Four aluminium claws hold down each 33 kV porcelain insulator on an outdoor transformer, and a soft layer must keep their noses off the brittle collar. The collar is 104 mm across, its top is flat out to 100 mm, and an 80 mm shaft rises from it to a 138 mm body, so the layer can be slipped over neither end; the noses, 30 mm wide, stand at 45°, 135°, 225° and 315°, reach in to a radius of 42.5 mm and, once seated, leave 2.5 mm above the collar. A 500 N line pull, 520 mm above the collar's underside, loads a claw with 500 × 520 / (2 × 85) = 1530 N; the air is at -10 to 40 °C, and 600 pieces a year are needed.

The noses are narrow: each meets the flat of the collar on about 30 × 6.7 = 200 mm², so the line pull alone presses with 1530 / 200 = 7.7 MPa. I choose polyurethane of 90 Shore A, which is hard enough for that and still yields to the porcelain.

The shape is a flat ring, die-cut from 3 mm sheet. The claws squeeze it to 2.5 mm, or by 17%, so every nose bears even if the collar is slightly uneven. Its outside matches the collar's 104 mm, and its 82 mm bore leaves 1 mm round the shaft.

A closed ring of that bore would pass neither the 104 mm collar nor the 138 mm body. A 4 mm slit lets it be opened and laid round the shaft. Turned to 0°, the slit lies midway between two claws, so no nose presses on a cut edge.

The part in build123d (millimetres):

```python
"""HV collar cushion. Between the collar and the claws; it is slit to go round the porcelain."""

from build123d import *

CUSHION_T = 3
CUSHION_SLIT = 4
BUSHING_Y = 280
HV = dict(pitch=490, y=BUSHING_Y, hole=74, circle=123, studs=4, stem=12, pad=160, collar=104, bore=30, tail=95, tail_d=70,
          core=138, shed=216, sheds=5, shed_z=160, shed_pitch=65, shed_rise=19, neck=54, top=464,
          cap_d=64, cap_z=460, cap_side=14, bead_z=490, bead_d=52, bead_h=30, stem_top=600, stem_below=30)


def flat(outline, t, holes=()):
    """An outline with holes (x, y, d), t thick from z = 0."""
    with BuildPart() as part:
        with BuildSketch():
            add(outline)
            for size in sorted({d for _, _, d in holes}):
                with Locations(*[(x, y) for x, y, d in holes if d == size]):
                    Circle(size / 2, mode=Mode.SUBTRACT)
        extrude(amount=t, dir=(0, 0, 1))
    return part.part


def ring(outside, bore, h, holes=()):
    with BuildSketch() as outline:
        Circle(outside / 2)
        if bore:
            Circle(bore / 2, mode=Mode.SUBTRACT)
    return flat(outline.sketch, h, holes)


kind = HV

with BuildPart() as cushion:
    add(ring(kind["collar"], kind["collar"] - 22, CUSHION_T))
    Box(kind["collar"], CUSHION_SLIT, CUSHION_T, align=(Align.MIN, Align.CENTER, Align.MIN), mode=Mode.SUBTRACT)

result = cushion.part
```
